This plate is the deck of a small racing quadcopter: it clamps the arms from above and carries the control board and the canopy. One per craft, 100 a year.

All positions are from the craft's centre, nose toward -y. Arms 8 mm wide leave at 45 degrees, with M2 bolts at (±17.5, ±17.5) and M2 screw ends at (±7, ±11). The board's M2 screws stand at (±18, 0) and (0, ±18), under 4.5 mm grommets. Canopy feet, 6.2 mm across, take M2 screws at (±8.5, ±27.5); 1.9 mm locating pegs enter at (0, -27.5) and (-8.5, 32). A cable tie round the battery leads needs holes at (±3.4, 35.5).

In a nose landing the front feet pull up with 214 N together and the rear feet press down with 114 N.

The nose landing sizes this plate. The front feet stand 9.8 mm beyond the point where the ears over the arms join the plate, so the deck there bends like a short tongue. At 24 mm wide and 1.5 mm thick, less a board hole, it has about 8.2 mm³: 214 × 9.8/8.2 = 256 MPa. That needs a strong alloy, so I mill it from 7075-T6 sheet, with a yield near 500, and anodise it.

The 24 mm width also holds the feet with 0.4 mm to spare at each side. The tongue runs from y = -31 to 38.5, far enough aft for the cable tie. Four 8 mm ears cover the arm roots, and two 9 mm tabs carry the side board screws. An 8 mm window is cut in the middle.

Every other hole is 2.2 mm, so one drill does them all, and the pegs still find their place with 0.3 mm of play.

CAD program (build123d, mm):

```python
"""Top plate."""

import math
from build123d import *

M2_CLEAR = 2.2
ARM_ANGLE = 45
PLATE_T = 1.5
OUTER_BOLT = (17.5, 17.5)
INNER_BOLT = (7.0, 11.0)
EAR_W, TAB_W, TAB_X, PLATE_FILLET = 8.0, 9.0, 24.5, 1.5
TONGUE_W, TONGUE_Y, TONGUE_R, TOP_CORE_D, PLATE_WINDOW = 24.0, (-31.0, 38.5), 3.5, 32.0, 8.0
BOARD_PATTERN = 25.5  # standard whoop board mount, M2 in grommets
BOARD_BOLT_R = BOARD_PATTERN / math.sqrt(2)
POST_X = 8.5
POST_Y = (-27.5, 27.5)
PEGS = [(0, POST_Y[0]), (-POST_X, 32.0)]
POWER_LEAD_D = 2.4
CHAFE_T = 0.6
TIE_Y = 35.5
TIE_T = 0.8
TIE_X = POWER_LEAD_D + CHAFE_T + TIE_T / 2


def four(x, y):
    return [(x, y), (-x, y), (-x, -y), (x, -y)]


def inside_corners(face):
    """The sharp hollow corners of a face's outline."""
    ring = [Vector(0.05, 0).rotate(Axis.Z, 22.5 * k + 5) for k in range(16)]
    return [v for v in face.outer_wire().vertices() if sum(face.is_inside(Vector(v) + p) for p in ring) > 8]


FRAME_BOLTS, ROOT_BOLTS = four(*OUTER_BOLT), four(*INNER_BOLT)
BOARD_BOLTS = [(BOARD_BOLT_R, 0), (0, BOARD_BOLT_R), (-BOARD_BOLT_R, 0), (0, -BOARD_BOLT_R)]
POSTS = [(x, y) for y in POST_Y for x in (POST_X, -POST_X)]
EAR_SPAN = 2 * math.hypot(*OUTER_BOLT)

with BuildPart() as plate:
    with BuildSketch() as plan:
        Circle(TOP_CORE_D / 2)
        for angle in (ARM_ANGLE, -ARM_ANGLE):
            SlotCenterToCenter(EAR_SPAN, EAR_W, rotation=angle)
        SlotOverall(2 * TAB_X, TAB_W)
        with Locations((0, sum(TONGUE_Y) / 2)):
            RectangleRounded(TONGUE_W, TONGUE_Y[1] - TONGUE_Y[0], TONGUE_R)
        fillet(inside_corners(plan.face()), PLATE_FILLET)
        Circle(PLATE_WINDOW / 2, mode=Mode.SUBTRACT)
        with Locations(*FRAME_BOLTS, *ROOT_BOLTS, *BOARD_BOLTS, *POSTS, *PEGS, (TIE_X, TIE_Y), (-TIE_X, TIE_Y)):
            Circle(M2_CLEAR / 2, mode=Mode.SUBTRACT)
    extrude(amount=PLATE_T)

result = plate.part
```
